A breaker's rail catch is freed by a slider in the lower end face, pushed 5 mm towards the rail by finger or screwdriver; 600,000 are needed a year. Depths are from the end face, distances forward from the rail's plane. The track runs from 1.4 to 42.6 mm, 12.8 mm wide and 2.55 mm deep, widening to 15 mm below 1.05 mm depth. A 10.4 mm opening leads on to the front face at 44 mm. The wire's mouth, 9.5 mm wide from 11.5 to 24 mm, must stay clear over the whole stroke. The catch offers a bead of 0.6 mm radius, 1.8 mm deep and 0.8 mm behind the plane, in a passage 4.9 mm wide and 3.5 mm deep. It must be drawn 2.2 mm towards the end face against up to 6.1 N, and stay there until the slider is pulled back.

The slider is a flat strip, moulded in flame-retardant PA6-GF30, since live wires pass through it. It is 2.4 mm thick and 12.4 mm wide. Wings 1.1 mm thick and 14.6 mm wide keep it in the track.

A wedge 4.5 mm wide at the rear meets the bead at 30°. With friction of 0.2 the bead's 6.1 N asks about 6.1 x tan 41° = 5.3 N of push, plus the track's friction. Behind the crest a dent 0.2 mm deep takes the bead, so the catch stays parked 2.2 mm down.

The window for the wire is 9.5 mm wide and reaches from 11.5 to 29 mm, the mouth plus the stroke. The body starts at 6.5 mm, so it still has its 5 mm to go. At the front a tab 10 mm wide ends flush with the face. The shoulders beside it stop the return. Three grooves 0.8 mm deep give a thumb or blade hold to pull it back.

The model, in CadQuery:

```python
"""Rail slider. Runs under the pole, pushed by its tab or its grooves; the catch's bead climbs the wedge and drops into the dent behind its crest."""

from math import cos, radians, sin, tan
import cadquery as cq

WALL = 1.5
SHOULDER = 44
MOUTH_BACK, MOUTH_FRONT, MOUTH_W = 11.5, 24, 9.5  # for 25 mm2 wire, or a comb's 4 x 1.5 pin
SLIDER_T, TAB_W, SLIDER_W, WING_T, WINGS_W, STROKE = 2.4, 10, 12.4, 1.1, 14.6, 5
SLIDER_END, WEDGE_W, WEDGE_ANGLE, WEDGE_TIP, DETENT = WALL + STROKE, 4.5, 30, SLIDER_T + 0.9, 0.2
BEAD_R = 0.6
BEAD_Y = -0.8

LOW = (False, False, True)  # boxes start at their x and y, and straddle z = 0


touch_x = SLIDER_T - BEAD_R + (BEAD_R + 0.02) * cos(radians(WEDGE_ANGLE))
touch_y = BEAD_Y + (BEAD_R + 0.02) * sin(radians(WEDGE_ANGLE))
stop = SHOULDER - WALL
crest, tip = (touch_y + (touch_x - x) / tan(radians(WEDGE_ANGLE)) for x in (0, SLIDER_T))

wedge = (
    cq.Workplane("XY")
    .polyline([(0, SLIDER_END), (0, crest), (SLIDER_T, tip), (WEDGE_TIP, tip), (WEDGE_TIP, 0), (SLIDER_T, 2), (SLIDER_T, SLIDER_END)])
    .close()
    .extrude(WEDGE_W / 2, both=True)
)
dent = cq.Workplane("XY").center(DETENT - 0.9, BEAD_Y + STROKE).circle(0.9).extrude(WEDGE_W, both=True)

body = cq.Workplane("XY", origin=(0, SLIDER_END, 0)).box(SLIDER_T, stop - SLIDER_END, SLIDER_W, centered=LOW)
tab = cq.Workplane("XY", origin=(0, stop, 0)).box(SLIDER_T, SHOULDER - stop, TAB_W, centered=LOW)
wings = cq.Workplane("XY", origin=(SLIDER_T - WING_T, SLIDER_END, 0)).box(WING_T, stop - SLIDER_END, WINGS_W, centered=LOW)

# clears a fitted wire over the whole stroke
mouth = cq.Workplane("XY", origin=(0, MOUTH_BACK, 0)).box(SLIDER_T, MOUTH_FRONT + STROKE - MOUTH_BACK, MOUTH_W, centered=LOW)
# grooves for a thumb or a blade
grooves = cq.Workplane("XY").pushPoints([(0, y) for y in (31.5, 34.5, 37.5)]).box(0.8, 1.4, 8, centered=LOW)
notch = cq.Workplane("XZ", origin=(0, SHOULDER, 0)).circle(2.2 / 2).extrude(3)

result = (
    wedge.cut(dent)
    .union(body)
    .union(tab)
    .union(wings)
    .cut(mouth)
    .cut(grooves)
    .cut(notch)
)
```
